The open top of a sheet-metal electronics housing needs a ledge that carries the lid and its seal, and leaves a wide opening for service. The rim rises by 10 degrees toward the rear; the side walls stand upright and splay by 11 degrees each in plan, and the rear wall is square to the rim. The opening is a trapezium over its 2 mm walls, 244 mm wide at the front, 418 at the rear and 454 long; from the front edge, M5 lid posts stand at 61, 231 and 401 mm, at 97, 130 and 163 mm either side of the centreline, and one at 426 on it. Each side wall has four 4 mm rivet holes from 196 to 372 mm, 13 mm below the rim, the rear wall has three M4 screws 14 mm down, at the centre and 120 mm either side, and a blow on the lid's stop button brings 150 N; 400 a year, indoors of the seal.

A flat ring with turned-down edges gives the seal an even face and stiffens the thin walls. It is laser-cut and folded from 2 mm 5052-H32. Inside the seal it needs no coat.

The sides and the rear have flanges that reach 23 mm down, enough for the rivets and screws at 13 and 14 mm. The side flanges are folded by 88 degrees, because the walls splay while the rim slopes. The front has no flange; its edge stops 1 mm short of the wall.

The window is set in by 48 mm at the sides, 22 in front and 38 behind. This leaves at least 6 mm of sheet between it and the 7.1 mm holes for the pressed-in lid posts. The rear post stands 24 mm from the rear flange, so a blow on the button has a short way into the wall.

CAD program (OpenSCAD, mm):

```openscad
// Lid frame.

$fn = 96;
eps = 0.01;

LEAN = 10;  // the rim rises toward the rear by this, and the rear wall leans by it
CLEAR_4 = 4.5;
STANDOFF_HOLE_5 = 7.1;
SHEET = 2;
TUBE = 30;
RAIL_Z = 195;
HANDLE_Y = -188;
FRONT_Y = -695;
FRONT_W = 244;
SPLAY = 11;
SEAM_Z = 366;
LID_L = (HANDLE_Y - FRONT_Y) * cos(LEAN) + (RAIL_Z - SEAM_Z) * sin(LEAN) - TUBE / 2 - 0.5;
LID_SCREWS = [
    for (p = [[97, 61], [130, 231], [163, 401]], side = [1, -1]) [side * p[0], p[1]],
    [0, 426]
];
FRAME_SIDE = 48;
FRAME_FRONT = 22;
FRAME_REAR = 38;
FRAME_FLANGE = 19;
RIVET_Y = -500;
RIVET_PITCH = 58;
RIVET_DROP = 13;
RIVET_HOLE = 4.1;

BEND = SHEET;  // inner radius of the folds
CORNER = 3;    // of the flanges

// From the corner of the outer faces to where the bend begins.
function setback(angle) = (SHEET + BEND) * tan(angle / 2);

function lid_half_width(y) = FRONT_W / 2 + y * cos(LEAN) * tan(SPLAY);

// A symmetric outline from its half on +x.
function mirrored(half) = [
    each half,
    for (i = [len(half) - 1 : -1 : 0]) [-half[i][0], half[i][1]]
];

turn = acos(sin(SPLAY) * sin(LEAN));
slope = atan(cos(LEAN) * tan(SPLAY));  // of the sides, in the plane of the lid
inset = SHEET + setback(turn);
rear = LID_L - SHEET - setback(90);

function edge(y) = [lid_half_width(y) - inset / cos(slope), y];

// The section of a downward fold and its straight leg, from the sheet's lower edge.
module fold_section(angle, length, steps = 24) {
    leg = length * [cos(angle), -sin(angle)];
    outer = [for (i = [0 : steps]) let (t = angle * i / steps)
        [(BEND + SHEET) * sin(t), (BEND + SHEET) * cos(t) - BEND]];
    inner = [for (i = [steps : -1 : 0]) let (t = angle * i / steps)
        [BEND * sin(t), BEND * cos(t) - BEND]];
    polygon([
        [-eps, SHEET],
        each outer,
        outer[steps] + leg,
        inner[0] + leg,
        each inner,
        [-eps, 0]
    ]);
}

// A fold along x with a straight leg of that length; y points away from the sheet.
module flange(width, angle, length) {
    difference() {
        rotate([90, 0, 90])
            linear_extrude(width, center = true)
                fold_section(angle, length);
        // rounded corners of the leg
        translate([0, 0, -BEND])
            rotate([-angle, 0, 0])
                for (side = [0, 1])
                    mirror([side, 0, 0])
                        translate([width / 2 - CORNER, length - CORNER, BEND - 1])
                            linear_extrude(SHEET + 2)
                                difference() {
                                    square(CORNER + 1);
                                    circle(CORNER);
                                }
    }
}

// The opening: the seam's trapezium, set in.
module opening() {
    offset(r = 12)
        offset(delta = -12)
            polygon(mirrored([
                for (y = [FRAME_FRONT, LID_L - FRAME_REAR])
                    [lid_half_width(y) - FRAME_SIDE / cos(SPLAY), y]
            ]));
}

module side_flange() {
    a = edge(16);
    b = edge(rear - 8);
    middle = (a + b) / 2;
    translate([middle[0], middle[1], -SHEET])
        rotate([0, 0, -90 - slope + 180])
            mirror([0, 1, 0])
                flange(norm(b - a), turn, FRAME_FLANGE);
}

// Holes square to the shell's side, which stands upright while the lid leans.
module shell_rivets(reach = 9) {
    rotate([-LEAN, 0, 0])
        for (i = [0 : 3]) {
            y = RIVET_Y + i * RIVET_PITCH - FRONT_Y;
            translate([FRONT_W / 2 + y * tan(SPLAY), y, y * tan(LEAN) - RIVET_DROP])
                rotate([0, 90, -SPLAY])
                    cylinder(d = RIVET_HOLE, h = 2 * reach, center = true);
        }
}

module back_screws(reach = 9) {
    for (x = [-120, 0, 120])
        translate([x, LID_L - 2 * SHEET, -RIVET_DROP - 1])
            rotate([90, 0, 0])
                cylinder(d = CLEAR_4, h = 2 * reach, center = true);
}

difference() {
    union() {
        translate([0, 0, -SHEET])
            linear_extrude(SHEET)
                polygon(mirrored([edge(SHEET + 1), edge(rear)]));
        for (side = [0, 1])
            mirror([side, 0, 0])
                side_flange();
        translate([0, rear, -SHEET])
            flange(2 * (edge(rear)[0] - 8), 90, FRAME_FLANGE);
    }

    translate([0, 0, -SHEET - 1])
        linear_extrude(SHEET + 2)
            opening();

    for (p = LID_SCREWS)
        translate([p[0], p[1], -SHEET - 1])
            cylinder(d = STANDOFF_HOLE_5, h = SHEET + 2);

    for (side = [0, 1])
        mirror([side, 0, 0])
            shell_rivets();

    back_screws();
}
```
